- Job: close the front right corner of a bench instrument, over a hot trap that a fan cools. It comes off forwards.
- Datum: the case's front right edge at bench level; x rearwards, y left, z up. Outer faces lie at x = 0 and y = 0.
- Neighbours: base top at z = 9.5 mm, top cover at z = 389, side panel from x = 81.5, front panel from y = 82.3.
- Two 6.3 mm quarter-turn studs pass through the front at y = 71.7, z = 126.3 and 353.6. They grip 3 mm in all, of which the wall behind takes 1.5 mm. Each pulls with about 80 N.
- An inner wall's lip begins at y = 1.8. A spring clip is welded inside the side face at x = 46 to 56, z = 231 to 249.
- The door stands on the base once the studs are undone.
- Air must pass near the top, through slots no wider than 4 mm.
- Wiped with ethanol. 500 a year.

The door has to cover two faces and come away in one piece, so it is a single sheet with one vertical bend. The studs' 3 mm grip less the 1.5 mm wall fixes the sheet at 1.5 mm, which also passes the inner lip at y = 1.8.

DC01 steel is punched, bent and powder coated after the clip is welded on. Punching suits the repeated slots and needs no special tool at 500 a year.

The door is 378.5 mm high. It leaves 0.5 mm at top and bottom and 0.8 mm to each panel, so it slides out clear of the panels and top cover. The stud holes are 6.6 mm.

Slots of 3.2 × 25.4 mm stay under the 4 mm limit. There are 20 in the side and 14 in the front, which gives 34 × 81.3 = 2,760 mm² of opening. They sit at the top, clear of the clip, where warm air gathers.

The part in CadQuery (millimetres):

```python
"""Trap door."""

import cadquery as cq

T, BEND = 1.5, 1.5  # sheet, and its inner bend radius
CORNER = T + BEND
FOOT_H, WAIST, SEAM, GAP = 8, 389, 81.5, 0.8  # the top cover begins at the waist, the trap door ends at the seam
FLOOR = FOOT_H + T
SLOT_W, SLOT_H, SLOT_PITCH, ROW_PITCH = 3.2, 25.4, 6.35, 28.6
PANEL_VENT_Z = 352.6
DOOR_VENT_X = 42.5
DOOR_VENT_Y = 34.7
STUD_ZS = (126.3, 353.6)
STUD_D = 6.3
DOOR_STUDS = [(71.7, z) for z in STUD_ZS]

high = FLOOR + 0.5, WAIST - 0.5

# The folded sheet: right side along x, front along y
door = (
    cq.Workplane("XY", origin=(0, 0, high[0]))
    .moveTo(SEAM - GAP, 0)
    .lineTo(CORNER, 0)
    .tangentArcPoint((0, CORNER), relative=False)
    .lineTo(0, SEAM)
    .lineTo(T, SEAM)
    .lineTo(T, CORNER)
    .tangentArcPoint((CORNER, T), relative=False)
    .lineTo(SEAM - GAP, T)
    .close()
    .extrude(high[1] - high[0])
)

# Vents in the right side
door = door.cut(
    cq.Workplane("XZ", origin=(DOOR_VENT_X, 0, PANEL_VENT_Z))
    .rarray(SLOT_PITCH, ROW_PITCH, 10, 2)
    .rect(SLOT_W, SLOT_H)
    .extrude(T, both=True)
)

# Vents in the front
door = door.cut(
    cq.Workplane("YZ", origin=(0, DOOR_VENT_Y, PANEL_VENT_Z))
    .rarray(SLOT_PITCH, ROW_PITCH, 7, 2)
    .rect(SLOT_W, SLOT_H)
    .extrude(T, both=True)
)

# Stud holes in the front
door = door.cut(
    cq.Workplane("YZ")
    .pushPoints(DOOR_STUDS)
    .circle((STUD_D + 0.3) / 2)
    .extrude(T, both=True)
)

result = door
```
